A cable channel 443 mm long needs a cover that hides its cords and swings open about either long edge on four clips. Measured from the cover's centre, the clips sit at x = ±88.9 mm on the lower edge and ±133.35 mm on the upper. Each is 22 mm wide, fills everything further than 30.5 mm from the long centre line, and grips a sheet in a slot 1.8 mm wide that closes to 1.5 mm. Its barb, 11.2 mm wide, 3 mm long and 0.6 mm deep, has its square outer face 23.25 mm from that line. The hinge axes lie 34 mm from the line and 6.5 mm below the cover's underside, and the finger shafts reach 3.8 mm outside them. The cover must open at least 90° and, when shut, stay within 88.1 mm of height. Friction holds it open with about 115 N mm, 57 at worst, and its free edge may be pushed with 40 N. Yearly need: 20,000, for indoor use.

Friction has to hold this cover open, so weight picks the material. A plate of 438.5 x 84 x 1.5 mm in aluminium 5052 weighs 143 g; at 34.8 mm from the hinge that is 49 N mm, and the clips add a few more, just under the worst hold of 57. The same plate in steel would need 143 N mm.

The 84 mm width keeps the edges 2 mm inside the height limit and puts them 8 mm outside the hinge axes. There they meet the finger shafts at 107.5°, which is the stop.

The plate stays flat, so one stroke of a compound die pierces and blanks it before powder coating. Four notches, 22.5 mm wide and 12 mm deep, take the clips with 0.5 mm of play. Behind each, a 14 x 3.5 mm hole catches the barb. The outer corners are R5. I estimate that the sheet starts to yield at about 49 N on the free edge, so the margin over 40 N is modest and needs a test.

CAD program (FreeCAD, mm):

```python
"""Cover."""

import FreeCAD as App
import Part
from FreeCAD import Vector

UNIT = 44.45
SHEET = 1.5
PUNCH_R = 0.75
EDGE_PLAY = 0.5  # in all, between two punched edges and what is moulded to span them: coat 0.14, die 0.2, mould 0.1
COVER_L = 438.5
COVER_W = 84
COVER_R = 5
NOTCH_D = 12  # takes a clip's web and spring
LOCK_Y, LOCK_W, LOCK_L = 23.5, 14, 3.5  # hole for a clip's barb
CLIP_W = 22
NOTCH_W = CLIP_W + EDGE_PLAY
LOWER_CLIP_X, UPPER_CLIP_X = 2 * UNIT, 3 * UNIT
CLIP_SEATS = [(-LOWER_CLIP_X, -1), (LOWER_CLIP_X, -1), (-UPPER_CLIP_X, 1), (UPPER_CLIP_X, 1)]  # x, side


def upright_edges(shape):
    return [e for e in shape.Edges if e.BoundBox.ZLength > SHEET / 2]


def punch(x, y, length, width):
    return Part.makeBox(length, width, SHEET, Vector(x - length / 2, y - width / 2, 0))


cover = Part.makeBox(COVER_L, COVER_W, SHEET, Vector(-COVER_L / 2, -COVER_W / 2, 0))
cover = cover.makeFillet(COVER_R, upright_edges(cover))

# a notch and a lock hole under each clip
punches = []
for x, side in CLIP_SEATS:
    punches.append(punch(x, side * COVER_W / 2, NOTCH_W, 2 * NOTCH_D))
    punches.append(punch(x, side * (LOCK_Y - LOCK_L / 2), LOCK_W, LOCK_L))
cover = cover.cut(punches)

punched_edges = [e for e in upright_edges(cover) if abs(e.CenterOfMass.x) < UPPER_CLIP_X + CLIP_W]
cover = cover.makeFillet(PUNCH_R, punched_edges)

result = cover
Part.show(result)
```
